The hood of our wafer asher needs a front upright on each side, 48 a year. Heights count from the top of the 25 mm wide frame rail on which it stands, depths from the hood's front plane. Rail and hood frame are 304 stainless.

- Roof: lies on top at 1023 mm and ends 1 mm inside the outer faces, so hands can touch the edge there.
- Header, 30 deep and 15 high: meets the inner side at the top, flush with the front.
- Roof rail, 25 mm square: meets the rear at the top.
- Side cover: its opening starts at a depth of 50 mm.
- Fascia: 958.4 mm wide in a hood of 1000 mm. Its side lips run from 2.5 to 42.5 mm deep and take M4 screws at a depth of 25 mm, at heights of 360, 670 and 950 mm.

Each upright carries about 100 N of roof and fascia. The fascia must come off for service. Cleanroom, wiped with alcohol.

I chose 304 rectangular tube, 20 × 50 × 2 mm and 1023 mm long, sawn square, welded into the hood frame and passivated with it.

The 50 mm depth reaches from the front plane to the side cover's opening, and backs the whole of the fascia's 40 mm lip. The 20 mm width leaves (1000 − 958.4) / 2 − 20 = 0.8 mm beside the fascia. The flat heads of rivet nuts fill that gap, so the lip bears on them.

Three 6 mm holes in the inner wall take these M4 rivet nuts. A thread cut straight into the 2 mm wall would have fewer than three turns, too few for a cover that comes off for service. The holes lie at mid-depth, so the same piece serves left and right when turned round.

Strength decides nothing here: 100 N on 260 mm² is 0.4 MPa. The outer top edge is broken by 0.3 mm, as the roof leaves it bare.

The model, in build123d:

```python
"""Upright, drawn as the left one seen from the front.

z = 0 is the top of the frame rail, y = 0 lies 25 mm behind the hood's front plane, and the inner wall faces +x.
The constants count heights from the floor, 750 mm below that rail's top, and depths from the front of the whole frame.
"""

from collections import namedtuple
from functools import cache
from build123d import *

UP = (0, 0, 1)
BACK = (0, 1, 0)
LEFT = (-1, 0, 0)
RIGHT = (1, 0, 0)
BUTTON = "ISO7380"
EDGE_BREAK = 0.3  # at 45 degrees, on cut edges that a hand meets
RIVET_NUT_D, RIVET_NUT_HEAD = 6, 0.8  # M4
WIDTH = 1000
DEPTH = 900
TUBE, TUBE_WALL, TUBE_CORNER = 25, 2, 2.5
SILL_Z = 90  # height of the levelling feet
FRAME_TOP, ROOF_Z = 750, 1773
SIDE, INSIDE = WIDTH / 2, WIDTH / 2 - TUBE
BAY_BOTTOM, BAY_TOP = SILL_Z + TUBE, FRAME_TOP - TUBE
FRONT_POST_X = -96.5
REAR_POST_X = 162.5
BEARER_X = 135
FASCIA_Y = 340
UPRIGHT_W, UPRIGHT_D, HEADER_H, HEADER_D = 20, 50, 15, 30
HOOD_Y = FASCIA_Y + UPRIGHT_D
SHEET = 1.5
FASCIA_ROWS = (1110, 1420, 1700)
CUT = Mode.SUBTRACT
Screws = namedtuple("Screws", "head d length places")


def facing(point, way=UP):
    return Plane(origin=point, z_dir=way).location


def grid(dx, dy, x=0, y=0):
    return sorted({(x + i * dx / 2, y + j * dy / 2) for i in (-1, 1) for j in (-1, 1)})


def within(frames, places):
    return [frame * place for frame in frames for place in places]


def shifted(frame, screws):
    return screws._replace(places=within([frame], screws.places))


def boss(d, z0, z1, at=((0, 0),), mode=Mode.ADD):
    """Round bosses from z0 to z1, at points of the XY plane or along the z of places."""
    with Locations(*[(p if isinstance(p, Location) else Pos(*p)) * Pos(0, 0, (z0 + z1) / 2) for p in at]):
        Cylinder(d / 2, z1 - z0, mode=mode)


def bore(d, z0, z1, at=((0, 0),)):
    boss(d, z0, z1, at, CUT)


AXIS_X, NEAR_Y, FAR_Y = SIDE - TUBE / 2, TUBE / 2, DEPTH - TUBE / 2
LOW_Z, HIGH_Z, EAVE_Z = SILL_Z + TUBE / 2, FRAME_TOP - TUBE / 2, ROOF_Z - TUBE / 2
HEADER_HALF = SIDE - UPRIGHT_W
FASCIA_HALF = HEADER_HALF - RIVET_NUT_HEAD
MEMBERS = {  # direction, length, and where each copy starts
    "Front post": (UP, FRAME_TOP - SILL_Z, [(x, NEAR_Y, SILL_Z) for x in (-AXIS_X, AXIS_X)]),
    "Rear post": (UP, ROOF_Z - SILL_Z, [(x, FAR_Y, SILL_Z) for x in (-AXIS_X, AXIS_X)]),
    "Side rail": (BACK, DEPTH - 2 * TUBE, [(x, TUBE, z) for x in (-AXIS_X, AXIS_X, -BEARER_X, BEARER_X) for z in (LOW_Z, HIGH_Z)]),
    "Cross rail": (RIGHT, 2 * INSIDE, [(-INSIDE, y, z) for y, z in ((NEAR_Y, LOW_Z), (NEAR_Y, HIGH_Z), (FAR_Y, LOW_Z), (FAR_Y, HIGH_Z), (FAR_Y, EAVE_Z))]),
    "Middle post": (UP, BAY_TOP - BAY_BOTTOM, [(x, y, BAY_BOTTOM) for x, y in ((FRONT_POST_X, NEAR_Y), (REAR_POST_X, FAR_Y), *grid(2 * AXIS_X, 0, 0, HOOD_Y - TUBE / 2))]),
    "Upright": (UP, ROOF_Z - FRAME_TOP, [(x, y, FRAME_TOP) for x, y in grid(WIDTH - UPRIGHT_W, 0, 0, FASCIA_Y + UPRIGHT_D / 2)]),
    "Roof rail": (BACK, DEPTH - TUBE - HOOD_Y, [(x, HOOD_Y, EAVE_Z) for x in (-AXIS_X, AXIS_X)]),
    "Header": (RIGHT, 2 * HEADER_HALF, [(-HEADER_HALF, FASCIA_Y + HEADER_D / 2, ROOF_Z - HEADER_H / 2)]),
}
FASCIA_SCREWS = Screws(BUTTON, 4, 10, [facing((s * (FASCIA_HALF - SHEET), FASCIA_Y + UPRIGHT_D / 2, z), (-s, 0, 0)) for s in (-1, 1) for z in FASCIA_ROWS])


def member_places(name):
    way, _, starts = MEMBERS[name]
    return [Plane(origin=start, x_dir=BACK if way == RIGHT else LEFT if start[0] > 0 else RIGHT, z_dir=way).location for start in starts]


def frame_tube(name, w=TUBE, h=TUBE):
    with BuildSketch() as section:
        RectangleRounded(w, h, TUBE_CORNER)
        RectangleRounded(w - 2 * TUBE_WALL, h - 2 * TUBE_WALL, TUBE_CORNER - TUBE_WALL, mode=CUT)
    extrude(section.sketch, MEMBERS[name][1])


@cache
def make_upright():
    with BuildPart() as upright:
        frame_tube("Upright", UPRIGHT_W, UPRIGHT_D)
        chamfer(upright.faces().sort_by(Axis.Z)[-1].outer_wire().edges(), EDGE_BREAK)
        bore(RIVET_NUT_D, -FASCIA_SCREWS.length, 0, shifted(member_places("Upright")[0].inverse(), FASCIA_SCREWS).places)
    return upright.part


result = make_upright()
```
